- The fixed magnetic core of a three-phase, four-pole, 4 kW induction motor on 50 Hz.
- Flux: 230 V / (4.44 x 50 x 168 turns x 0.96) = 6.4 mWb a pole, about 6.0 after the winding's own drop.
- Winding: 36 coil sides, one to a slot. Each has 28 turns of three 0.8 mm enamelled wires, fed in from the bore. A 0.25 mm paper liner and a 1.2 mm wedge share the slot.
- Rotor: on the same axis, stamped 98 mm across and ground to 97.3; the air gap is 0.35 mm.
- Frame: aluminium, bored to 159.8 mm, opening by 0.63 mm when heated to 200 °C for assembly. A shoulder 1.6 mm wide stops the core. The fit must carry 26.4 Nm.
- Length: at most 150 mm, or the coil ends come too near the shield.
- Quantity: 30,000 a year.

The flux alternates at 50 Hz, so the core is built from thin sheet to limit eddy currents: about 284 stampings of 0.5 mm M400-50A, interlocked in the die. The 98 mm disc that falls out of the bore becomes the rotor's stamping.

Half the pole flux passes through the 12 mm of steel behind the slots: 3.0 mWb / (12 x 148 x 0.96 mm²) is about 1.75 T. A 120 mm core would need about 2.15 T, which is saturated, so the length is 148 mm. The teeth are 4.3 mm wide along their length.

Each slot has about 102 mm² for 42 mm² of copper, so the wires go in without force. The mouth is 2.6 mm wide, enough for the wires, while the tooth tips still overhang the slot and hold the wedge.

The outside is 160 mm, 0.2 mm larger than the cold frame. That grip holds the core without screws.

CAD program (build123d, mm):

```python
"""Stator core."""

from math import cos, pi, sin, tan
from build123d import *

CORE_D = 160
CORE_BORE = 98
CORE_L = 148
STATOR_SLOTS, STATOR_TOOTH, SLOT_START, SLOT_ROUND, SLOT_MOUTH = 36, 4.3, 49.8, 64.5, 2.6


def slot_flank(at, count=STATOR_SLOTS, tooth=STATOR_TOOTH):
    """Half the width of a slot between parallel teeth."""
    return at * tan(pi / count) - tooth / 2 / cos(pi / count)


def slot(start, inset=0):
    """A round-ended stator slot."""
    a, centre = pi / STATOR_SLOTS, SLOT_ROUND
    r = centre * sin(a) - STATOR_TOOTH / 2 - inset
    u, v, w = centre - r * sin(a), r * cos(a), slot_flank(start, tooth=STATOR_TOOTH + 2 * inset)
    with BuildSketch() as s:
        with BuildLine():
            Polyline((u, v), (start, w), (start, -w), (u, -v))
            ThreePointArc((u, -v), (centre + r, 0), (u, v))
        make_face()
    return s.sketch


with BuildPart() as p:
    with BuildSketch(Plane.YZ):
        Circle(CORE_D / 2)
        Circle(CORE_BORE / 2, mode=Mode.SUBTRACT)
        shape = slot(SLOT_START)
        with PolarLocations(0, STATOR_SLOTS):
            add(shape, mode=Mode.SUBTRACT)
        with PolarLocations(CORE_BORE / 2, STATOR_SLOTS):
            Rectangle(3, SLOT_MOUTH, mode=Mode.SUBTRACT)
    extrude(amount=CORE_L / 2, both=True)

result = p.part
```
